A scooter damper needs a piston that lets oil through by separate ways in each direction; 20,000 a year.
- It is clamped on a 6 mm rod end between washers 8.4 mm across.
- The bore is 20 mm. A split band, 18.4 mm inside, 20 mm outside and 4 mm wide, seals there and keeps the piston off the wall.
- Flat spring-steel shims, 18 mm across, lie on both faces as one-way valves: two on the face toward the rod, for compression, and six on the other, for rebound.
- Compression oil should pass easily; rebound oil should meet much more resistance.
- Each way must stay open at its inlet although shims cover that face too.
- Pressure reaches 200 bar; speed reaches 1.25 m/s.
- Length along the rod: 8 mm at most.

Ten ports and their inlet channels would take long to mill, but a press forms them in one stroke. The piston is therefore sintered steel, with every port along the pressing axis.

Five 3 mm ports serve compression, 35 mm² in all, and five 1.5 mm ports serve rebound, 9 mm². They alternate on a circle of 6.8 mm radius, outside the clamp washers and at least 0.7 mm inside the shims' edge.

At its inlet each port opens into a channel 1 mm deep that runs out past the shims to the rim, so oil gets in under them. The channels have 7 degrees of draft, and 1.5 mm of face is left between a channel and the next port for the shim to seal on.

Both faces are ground flat. The band's groove, 4.1 mm wide, lies across the pressing direction and is turned afterwards. The body is 7 mm long and 19.6 mm across, 0.2 mm off the bore all round.

The model, in CadQuery:

```python
"""Piston."""

import cadquery as cq

BORE = 20
PISTON_D, PISTON_L, STACK_BORE = BORE - 0.4, 7, 6.1
BAND_BORE = 18.4
BAND_W = 4
PORTS, PORT_R, COMPRESSION_PORT, REBOUND_PORT = 5, 6.8, 3, 1.5  # so many each way
INLET_MARGIN, INLET_DEPTH = 0.4, 1


def ring(outer, inner, z, width):
    return cq.Workplane("XY", origin=(0, 0, z)).circle(outer / 2).circle(inner / 2).extrude(width)


PORT_SETS = ((REBOUND_PORT, 0), (COMPRESSION_PORT, 180 / PORTS))  # diameter, angle of the first
BAND_GROOVE_W = BAND_W + 0.1
BAND_AT = (PISTON_L - BAND_GROOVE_W) / 2


def make_piston_blank():
    """Each port lies under shims at one end and is fed by a channel from the rim at the other."""
    blank = ring(PISTON_D, STACK_BORE, 0, PISTON_L)
    for (port, turn), z, way in zip(PORT_SETS, (0, PISTON_L), (1, -1)):
        ports = (
            cq.Workplane("XY")
            .polarArray(PORT_R, turn, 360, PORTS)
            .circle(port / 2)
            .extrude(PISTON_L)
        )
        inlet_w = port + 2 * INLET_MARGIN
        inlets = (
            cq.Workplane("XY", origin=(0, 0, z))
            .polarArray(PORT_R + 2, turn, 360, PORTS)
            .slot2D(4 + inlet_w, inlet_w)
            .extrude(way * INLET_DEPTH, taper=7)
        )
        blank = blank.cut(ports).cut(inlets)
    return blank


blank = make_piston_blank()
piston = blank.cut(ring(BORE, BAND_BORE, BAND_AT, BAND_GROOVE_W))

result = piston
```
